This link joins the shoulder and elbow housings of a small robot arm, and its leads run inside. One is needed per arm, 1,000 a year.

Take z = 0 at the shoulder housing's painted edge; the elbow housing's edge is at z = 163 mm.
- Shoulder sleeve: 82 mm bore, floor at z = -6.5, 16 radial M3 screws at z = 4.25, the first 11.25° from x.
- Elbow sleeve: 70 mm bore, floor at z = 169.5, 12 radial M3 screws at z = 158.75, the first 15° from x.
- Both sleeves have an M3 index screw on +x, at z = -3.25 and z = 166.25.
- Rubber rings press against the link at z = 10 and z = 153. They are 92 mm and 80 mm across there, and the link must continue their outline.
- The leads need a 50 mm clear way.
- Bending reaches 107 Nm. The outside is visible and wiped daily.

Bending of 107 Nm and a wide way for leads both favour a thin tube of large diameter. I turn it from seamless 6061-T6 and paint it.

Between the ends it is 75 mm across with a 2 mm wall. There the stress is 107,000 × 37.5 / 306,000 = 13 MPa, so the wall could not usefully be thicker. The ends flare to 92 mm and 80 mm to meet the rubber rings, with a square face for each ring to press on.

The spigots are 0.08 mm under their bores in diameter and reach both floors, 176 mm overall. They keep walls of about 5 mm, because the radial M3 screws thread into them. At the elbow end the bore narrows to 60 mm for that, which still passes the leads. A slot 3.6 mm wide in each end slides over the index screw's place and sets the angle before the radial screws go in.

The part in build123d (millimetres):

```python
"""Upper tube."""

import math
from dataclasses import dataclass
from functools import cache
from build123d import *

UPPER_ARM = 280  # J2 to J3
LEAD_IN = 0.5
SEAM_PLAY = 0.04
BEARING_PRESS = 0.006  # a side, on the inner rings; the outer rings have as much play, so that the wave washer preloads both bearings
BAND = 10
SLEEVE_WALL = 3.5  # the sleeve lies under the band
SEAM_SCREW_AT = 4.25
INDEX_SCREW_AT = -3.25
GAUGE_ANGLE = 180
BAND_STRETCH = 1


@dataclass(frozen=True)
class Seam:
    """A spigot in a sleeve. Its z runs out of the sleeve from the painted edge; the index lies on its +x."""
    r: float
    bore: float
    depth: float
    screws: int
    gauge: str = ""  # a turning seam has a "hole" or a "slot" for the mastering gauge
    gauge_angle: float = GAUGE_ANGLE

    angles = property(lambda s: [360 / s.screws * (k + 0.5) for k in range(s.screws)])
    floor = property(lambda s: BAND - s.depth)
    sleeve_r = property(lambda s: s.r + SLEEVE_WALL)
    deep = property(lambda s: s.floor < INDEX_SCREW_AT)  # deep ones are clocked by a screw, the others by a dowel
    slot_w = property(lambda s: 3.6 if s.deep else 3.1)
    slot_l = property(lambda s: 8 if s.deep else 7.5)
    grip_r = property(lambda s: s.sleeve_r - BAND_STRETCH)


SEAM_20 = Seam(41, 35, 16.5, 16, "hole")
SEAM_17 = Seam(37, 31, 11, 12, "hole", gauge_angle=270)  # J3 is mastered with the elbow folded square
SEAM_UPPER = Seam(35, 30, 16.5, 12)
CREASE = 1.5
HOUSING_WALL = 3
BEARING_LIP = 1.5
WAVE = 1
MOTOR_WALL = 3
STATOR_LEDGE = 1.5
COIL_GAP = 1
SEAL_W = 4
SEAL_SHOULDER = 1
SEAL_BOSS_WALL = 3
HUB_WALL = 1.3
RECESS_GAP = 0.7
PLATE_PILOT = 2
PLATE_LIP = 2.5
BRAKE_H = 12
DISC_PLAY = 0.08  # a side, off the shaft's seat and flats, so that the brake disc floats along them
ENCODER_GAP = 0.5
PILLAR_R = 31.5
PILLARS = (60, 180, 300)
LOWER_PILLAR = 18
TOP_PILLAR = 8
CAP_PILLAR = 55
BOARD_T = 1.6
KEEPER_T = 1.5
CLAMP_TOP = -2.2
CLAMP_H = 5
CLAMP_SCREW_OUT = 1.8
CLAMP_SEAT = 2.5
CABLE_TUBE_WALL = 0.5
TUBE_SEAT_WALL = 1
GUARD_GRIP = 2.5
TIE_H = 5
CAP_WALL = 2
BEARINGS = {6803: (17, 26, 5), 6804: (20, 32, 7), 6805: (25, 37, 7)}


@dataclass(frozen=True)
class Joint:
    """One of the three joint sizes. Its z runs from the output face to the cap; the port lies on its +x."""
    size: int
    r: float
    axis_at: float  # output face to the port's axis
    length: float
    rim_at: float
    rim_slope: float
    cap_edge: float
    cap_screws: tuple
    cap_screw_r: float
    scallop: float
    facets: tuple  # heading, distance from the axis, slope
    seam: Seam
    gear_r: float
    gear_l: float
    bolt_r: float
    bolts: int
    spline_r: float
    spline_w: float
    output_r: float
    flex_r: float
    cam_r: float  # the bore and the width of the size's flexible bearing
    cam_w: float
    stator_r: float
    rotor_r: float
    stack: float
    turns: float
    ribs: tuple
    front: int
    rear: int
    cam_screw: float
    tube_d: float
    shaft_seal_d: float
    tube_seal_d: float
    brake_r: float
    upper_pillar: float
    nest: float = 0  # a long stator is set so much nearer to the brake plate, with its windings in the plate's pocket

    room_r = property(lambda j: j.r - HOUSING_WALL)
    relief_r = property(lambda j: j.band_r - HOUSING_WALL)
    band_r = property(lambda j: j.r - CREASE)
    sleeve_r = property(lambda j: j.stator_r + MOTOR_WALL)
    rib_screw_r = property(lambda j: j.stator_r + 6.5)
    plate_r = property(lambda j: j.room_r - 1.5)
    plate_flat = property(lambda j: j.sleeve_r - 0.5)
    brake_screw_r = property(lambda j: j.brake_r - 3)
    nose_r = property(lambda j: BEARINGS[j.front][0] / 2)
    front_r = property(lambda j: BEARINGS[j.front][1] / 2)
    front_seat_r = property(lambda j: j.front_r + BEARING_PRESS)
    boss_r = property(lambda j: j.shaft_seal_d / 2 + SEAL_BOSS_WALL)
    neck_r = property(lambda j: j.nose_r + 1.5)
    coil_room_r = property(lambda j: j.stator_r - STATOR_LEDGE)
    cam_hub_r = property(lambda j: j.tube_seal_d / 2 + HUB_WALL)
    recess_r = property(lambda j: j.cam_hub_r + RECESS_GAP)
    journal_r = property(lambda j: BEARINGS[j.rear][0] / 2)
    rear_r = property(lambda j: BEARINGS[j.rear][1] / 2)
    disc_bore_r = property(lambda j: j.journal_r - 0.25)
    disc_flat = property(lambda j: j.journal_r - 0.8)
    hub_r = property(lambda j: j.disc_bore_r - DISC_PLAY)
    hub_flat = property(lambda j: j.disc_flat - DISC_PLAY)
    shaft_end_r = property(lambda j: j.journal_r - 1)
    shaft_bore_r = property(lambda j: j.tube_d / 2 + 0.5)
    cam_screw_r = property(lambda j: (j.nose_r + j.shaft_bore_r) / 2)
    tube_r = property(lambda j: j.tube_d / 2)
    tube_bore_r = property(lambda j: j.tube_r - CABLE_TUBE_WALL)
    tube_seat_r = property(lambda j: j.tube_bore_r + TUBE_SEAT_WALL)
    clamp_screw = property(lambda j: Pos(j.tube_r + CLAMP_SCREW_OUT, CLAMP_SEAT, CLAMP_TOP - CLAMP_H / 2) * Rot(-90, 0, 0))
    bolt_angles = property(lambda j: [360 / j.bolts * (k + 0.5) for k in range(j.bolts)])
    # stations along the axis
    seal_at = property(lambda j: j.gear_l + BEARING_LIP - SEAL_SHOULDER - SEAL_W)
    front_at = property(lambda j: j.gear_l + BEARING_LIP + WAVE)
    floor = property(lambda j: j.front_at + BEARINGS[j.front][2])
    stack_at = property(lambda j: j.floor + COIL_GAP + j.turns)
    plate_at = property(lambda j: j.stack_at + j.stack + j.turns + COIL_GAP - j.nest)
    sleeve_top = property(lambda j: j.plate_at + PLATE_PILOT)
    brake_at = property(lambda j: j.plate_at + BEARINGS[j.rear][2] + PLATE_LIP)
    hub_at = property(lambda j: j.brake_at + 2.5)
    encoder_at = property(lambda j: j.brake_at + BRAKE_H + ENCODER_GAP)
    board_at = property(lambda j: j.brake_at + LOWER_PILLAR)
    board_top = property(lambda j: j.board_at + BOARD_T)
    keeper_at = property(lambda j: j.board_top + j.upper_pillar)
    keeper_top = property(lambda j: j.keeper_at + KEEPER_T)
    tube_top = property(lambda j: j.keeper_at + GUARD_GRIP)
    arch = property(lambda j: j.keeper_top + TIE_H)
    cap_seat = property(lambda j: j.keeper_top + TOP_PILLAR if j.cap_screw_r == PILLAR_R else j.brake_at + CAP_PILLAR)
    scallop_at = property(lambda j: j.cap_seat + CAP_WALL)
    rim = property(lambda j: Pos(0, 0, j.rim_at) * Rot(0, -j.rim_slope, 0))
    rim_top = property(lambda j: j.rim_at + j.r * math.tan(math.radians(j.rim_slope)))


J20 = Joint(size=20, r=52, axis_at=64, length=133, rim_at=107, rim_slope=12, cap_edge=5, cap_screws=(45, 135, 225, 315), cap_screw_r=44, scallop=4.5, facets=((180, 30, 12),),
            seam=SEAM_20, gear_r=45, gear_l=30, bolt_r=42, bolts=12, spline_r=35, spline_w=7, output_r=31, flex_r=25.5, cam_r=17.8, cam_w=7,
            stator_r=35, rotor_r=22.5, stack=13, turns=5, ribs=(60, 180, 300), front=6805, rear=6804, cam_screw=2.5, tube_d=15, shaft_seal_d=32, tube_seal_d=26, brake_r=25, upper_pillar=20, nest=3)
J17 = Joint(size=17, r=47, axis_at=61, length=126, rim_at=98, rim_slope=15, cap_edge=5, cap_screws=PILLARS, cap_screw_r=39, scallop=4.5, facets=(),
            seam=SEAM_17, gear_r=40, gear_l=27, bolt_r=37, bolts=8, spline_r=30, spline_w=7, output_r=27, flex_r=21.5, cam_r=15.15, cam_w=6,
            stator_r=30, rotor_r=19, stack=8, turns=4.5, ribs=(45, 135, 225, 315), front=6805, rear=6804, cam_screw=2.5, tube_d=15, shaft_seal_d=32, tube_seal_d=26, brake_r=23, upper_pillar=20)


@dataclass(frozen=True)
class Housing:
    joint: Joint
    port: float  # axis to the port's painted edge
    port_r: float
    seam: Seam

    mouth = property(lambda h: Plane((h.port, 0, h.joint.axis_at), x_dir=(0, 0, 1), z_dir=(1, 0, 0)).location)


SHOULDER_HOUSING, ELBOW_HOUSING = Housing(J20, 60, 51, SEAM_20), Housing(J17, 57, 46, SEAM_UPPER)
UPPER_L = UPPER_ARM - SHOULDER_HOUSING.port - ELBOW_HOUSING.port  # between the painted edges
UPPER_R, UPPER_WALL, UPPER_FLARE_R, UPPER_FLARE_L, UPPER_NECK_R, UPPER_NECK_L = 37.5, 2, 46, 9, 40, 5
LOW = (Align.CENTER, Align.CENTER, Align.MIN)
HIGH = (Align.CENTER, Align.CENTER, Align.MAX)


def tan(degrees):
    return math.tan(math.radians(degrees))


def radial(r, angles, z):
    """Places on a round face, with z pointing outward."""
    return [Rot(0, 0, a) * Pos(r, 0, z) * Rot(0, 90, 0) for a in angles]


def chamfered(corners):
    """The points of an outline whose corners are (r, z), or (r, z, chamfer)."""
    points = []
    for before, here, after in zip([corners[-1], *corners], corners, [*corners[1:], corners[0]]):
        if len(here) == 3:
            for other in (before, after):
                share = here[2] / math.dist(here[:2], other[:2])
                points.append((here[0] + (other[0] - here[0]) * share, here[1] + (other[1] - here[1]) * share))
        else:
            points.append(here[:2])
    return points


def section(*corners, at=Location()):
    """A half section to revolve. A corner is (r, z), (r, z, chamfer) or (r, z, "R", radius)."""
    with BuildSketch(Plane(at * Plane.XZ.location)) as sketch:
        Polygon(*chamfered(corners), align=None)
        for r, z, _, radius in (c for c in corners if len(c) == 4):
            fillet(sketch.vertices().sort_by_distance((r, z, 0))[0], radius)
    return sketch.sketch


def bore(places, d, depth, point=False, above=0):
    """Holes down from the places; a blind one ends in the drill's point."""
    with Locations(*places), Locations((0, 0, -depth)):
        Cylinder(d / 2, depth + above, align=LOW, mode=Mode.SUBTRACT)
        if point:
            Cone(0, d / 2, d / 2 / tan(59), align=HIGH, mode=Mode.SUBTRACT)


def cross_bore(places, d, depth, point=False):
    bore(places, d, depth, point, above=0.3)


def drill_spigot(seam, at):
    cross_bore([at * p for p in radial(seam.r, seam.angles, SEAM_SCREW_AT)], 3, seam.r - seam.bore + 0.5)
    with Locations(at * Pos((seam.r + seam.bore) / 2, 0, seam.floor)):
        Box(seam.r - seam.bore + 1, seam.slot_w, seam.slot_l, align=LOW, mode=Mode.SUBTRACT)


@dataclass(frozen=True)
class Tube:
    """An arm tube. Its z runs from the painted edge of the first seam to that of the second."""
    length: float
    r: float
    wall: float
    seams: tuple
    flares: tuple  # radius and length at each end

    ends = property(lambda t: (Location(), Pos(0, 0, t.length) * Rot(180, 0, 0)))


UPPER_TUBE = Tube(UPPER_L, UPPER_R, UPPER_WALL, (SEAM_20, SEAM_UPPER), ((UPPER_FLARE_R, UPPER_FLARE_L), (UPPER_NECK_R, UPPER_NECK_L)))
FLARE_LAND, FLARE_BLEND = 1, 8
TUBE_STEP = BAND + 4  # where the bore widens behind a spigot


def tube_end(t, k):
    """Outside and inside of one end, in its seam's coordinates, both from the end face inward."""
    seam, (flare_r, flare_l), bore_r = t.seams[k], t.flares[k], t.r - t.wall
    outside = [(seam.r - SEAM_PLAY, seam.floor, LEAD_IN), (seam.r - SEAM_PLAY, BAND), (flare_r, BAND), (flare_r, BAND + FLARE_LAND), (t.r, BAND + FLARE_LAND + flare_l, "R", FLARE_BLEND)]
    if bore_r - seam.bore < 1:
        return outside, [(bore_r, seam.floor, LEAD_IN)]
    return outside, [(seam.bore, seam.floor, LEAD_IN), (seam.bore, TUBE_STEP), (bore_r, TUBE_STEP)]


@cache
def make_tube(t):
    (out0, in0), (out1, in1) = tube_end(t, 0), tube_end(t, 1)
    far = lambda corners: [(r, t.length - z, *rest) for r, z, *rest in corners]
    with BuildPart() as tube:
        revolve(section(*out0, *far(out1[::-1]), *far(in1), *in0[::-1]), Axis.Z)
        for seam, at in zip(t.seams, t.ends):
            drill_spigot(seam, at)
    return tube.part


result = make_tube(UPPER_TUBE)
```
